In this servo the second gear stands over a fixed tower. Call its lower face height 0. The tower is 6.8 mm across up to 1.9, but cut flat 1.35 mm from the axis on the side toward the gears named below, then 3.2 across up to 3.9, where the gear rests; a 1.5 mm steel pin goes on up from there. A fixed face at 10.2 limits its float to 0.2. A ten-tooth pinion (module 0.35, 22.5 degrees, shift +0.3), 9.45 mm away, drives it at 4.4 to 1 with 0.07 backlash, between 0 and 1.5. It drives a 35-tooth wheel (module 0.42, 22.5 degrees, shift -0.25), also 9.45 away, spanning 6.6 to 10.0, at 3.5 to 1. On that same axis a 7.74 mm pinion turns from 2.0 to 6.6, and a 15.4 mm wheel turns below -0.5. Walls are 8.2 mm from our axis. Stall gives 0.055 N m; speed is 700 rpm, greased. The servo works from -20 to 60 C; at 60 C the motor is weaker and stall gives 0.045 N m. We build 100,000 yearly.

The wheel has to be low and the pinion high, with a tower between them, so the middle becomes a hollow dome. Acetal, injection moulded, gives that shape in one shot with both rows of teeth in the same mould half.

The wheel has 44 teeth and is 15.9 mm over the tips, inside the walls. The dome's hollow is 7.6 mm wide at the mouth, 0.3 to 0.4 mm clear of the tower. Its wall is about 1.1 mm thick, and its 9.7 mm outside passes the neighbouring pinion. A 5.5 mm hub rises to 6.1, stopping 0.5 mm below the next wheel.

The ten-tooth pinion above carries 55 / 2.1 = 26 N over 3.4 mm. That is 18 MPa before the tooth's form and about 38 after it, against a yield of 65 when cold. At 60 C it is 38 x 45 / 55 = 31 MPa, against only 40 to 45, so the teeth hold there with a margin of about 1.3. The bore is 6.1 mm long, which keeps the gear upright on its pin. Three dimples sink the gate marks, so they can't rub on the wheel below.

The part in build123d (millimetres):

```python
"""Second gear. The part's lower face is at 0; the Z_ heights count from the servo's floor, 23.3 below it."""

from collections import namedtuple
from math import acos, asin, cos, hypot, pi, radians, sin, tan
from build123d import *

DRAFT = 0.6
LEAD_IN = 0.3
Mesh = namedtuple("Mesh", "module pinion wheel centres shift angle tip stout backlash")
MESH_2 = Mesh(0.35, 10, 44, 9.45, 0.3, 22.5, 1, 0, 0.07)  # 8 N at stall: 32 MPa in the acetal roots
MESH_3 = Mesh(0.42, 10, 35, 9.45, 0.25, 22.5, 1, 0.01, 0.04)
PINION_FILLET, WHEEL_FILLET = 0.38, 0.5  # radii at the roots of the teeth, in modules
GEAR_GAP = 0.5
Z_GEAR_1 = 21.7
WHEEL_1_H = 1.1
WHEEL_2_H, DOME_D, DOME_ROOM_D, DOME_T, HUB_2_D = 1.5, 9.7, 7.6, 1.2, 5.5
DIMPLE_R, DIMPLE_D, DIMPLE_DEEP = 5.3, 1.8, 0.3  # sink gear 2's gates clear of gear 1
PINION_3_H = 4.6
WHEEL_3_H = 3.4
PIN_D = 1.5
RUN = 0.05
Z_TOWER_TOP = 27.2
Z_GEAR_2 = Z_GEAR_1 + WHEEL_1_H + GEAR_GAP
Z_GEAR_3 = Z_GEAR_2 + WHEEL_2_H + GEAR_GAP
Z_WHEEL_3 = Z_GEAR_3 + PINION_3_H
Z_GEARS_TOP = Z_WHEEL_3 + WHEEL_3_H


def level(z):
    return Plane.XY.offset(z)


def peg(d, z0, z1, angle=DRAFT, chamfered=0):
    """A round boss or core pin of diameter d at z0 that narrows toward z1. A chamfer flares its root."""
    way = 1 if z1 > z0 else -1
    root = [(d / 2 + chamfered, z0), (d / 2, z0 + way * chamfered)] if chamfered else [(d / 2, z0)]
    with BuildPart() as pin:
        with BuildSketch(Plane.XZ):
            Polygon((0, z0), *root, (d / 2 - abs(z1 - z0) * tan(radians(angle)), z1), (0, z1), align=None)
        revolve(axis=Axis.Z)
    return pin.part


def involute(angle):
    return tan(angle) - angle


def teeth(mesh, count, shift, phase, tip, thinner, rounding):
    """An involute gear with a tooth centred on the angle phase (radians). Fillets run from the flanks into the root circle with no corner."""
    module, angle = mesh.module, radians(mesh.angle)
    pitch_r = module * count / 2
    base_r = pitch_r * cos(angle)
    root_r, tip_r = (pitch_r + module * (shift + height) for height in (-1.25, tip))
    thickness = module * (pi / 2 + 2 * shift * tan(angle)) - thinner
    half_tooth = thickness / 2 / pitch_r + involute(angle)

    # A fillet meets the flank at foot_r: below the base circle, where the flank is radial, or else on the involute
    fillet_r = rounding * module
    centre_r = root_r + fillet_r
    spread = asin(fillet_r / centre_r)
    foot_r = centre_r * cos(spread)
    if foot_r > base_r:
        lean = acos(base_r / centre_r)
        spread, foot_r = fillet_r / base_r - involute(lean), hypot(base_r, base_r * tan(lean) - fillet_r)
    start_r = base_r if base_r > foot_r + 0.02 else foot_r

    def point(r, side):
        a = phase + side * (half_tooth - involute(acos(min(base_r / r, 1))))
        return r * cos(a), r * sin(a)

    def root(side, turned=0):
        a = phase + turned + side * (half_tooth + spread)
        return root_r * cos(a), root_r * sin(a)

    with BuildLine(mode=Mode.PRIVATE) as tooth:
        for side in (-1, 1):
            Spline([point(start_r + share * (tip_r - start_r), side) for share in (0, 0.1, 0.3, 0.6, 1)])
            if start_r > foot_r:
                Line(point(foot_r, side), point(start_r, side))
            RadiusArc(point(foot_r, side), root(side), side * fillet_r)
        RadiusArc(point(tip_r, -1), point(tip_r, 1), -tip_r)
        RadiusArc(root(1), root(-1, 2 * pi / count), -root_r)
    with BuildSketch(mode=Mode.PRIVATE) as gear:
        make_face([place * edge for place in PolarLocations(0, count) for edge in tooth.edges()])
    return gear.sketch


def pinion(mesh):
    return teeth(mesh, mesh.pinion, mesh.shift, 0, 1, -mesh.stout, PINION_FILLET)


def wheel(mesh, facing):
    """The wheel of a mesh, with a gap toward its pinion. All the backlash comes off the wheel."""
    angle, half = radians(mesh.angle), (mesh.pinion + mesh.wheel) / 2
    working = acos(mesh.module * half * cos(angle) / mesh.centres)
    shift = (involute(working) - involute(angle)) * half / tan(angle) - mesh.shift
    return teeth(mesh, mesh.wheel, shift, radians(facing) + pi / mesh.wheel, mesh.tip, mesh.stout + mesh.backlash, WHEEL_FILLET)


ceiling, hub, top = Z_TOWER_TOP - Z_GEAR_2, Z_WHEEL_3 - GEAR_GAP - Z_GEAR_2, Z_GEARS_TOP - Z_GEAR_2
with BuildPart() as gear:
    extrude(wheel(MESH_2, 0), WHEEL_2_H)
    with BuildPart() as dome:
        add(peg(DOME_D, WHEEL_2_H, ceiling + DOME_T, 3))
        fillet(dome.edges().sort_by(Axis.Z)[-1], 0.8)
    add(peg(HUB_2_D, ceiling, hub, 1))
    extrude(level(hub) * pinion(MESH_3), top - hub)
    add(peg(DOME_ROOM_D, 0, ceiling, 3), mode=Mode.SUBTRACT)
    add(peg(PIN_D + RUN, ceiling, top, 0, LEAD_IN), mode=Mode.SUBTRACT)
    with PolarLocations(DIMPLE_R, 3):
        add(peg(DIMPLE_D, 0, DIMPLE_DEEP, 20), mode=Mode.SUBTRACT)

result = gear.part
```
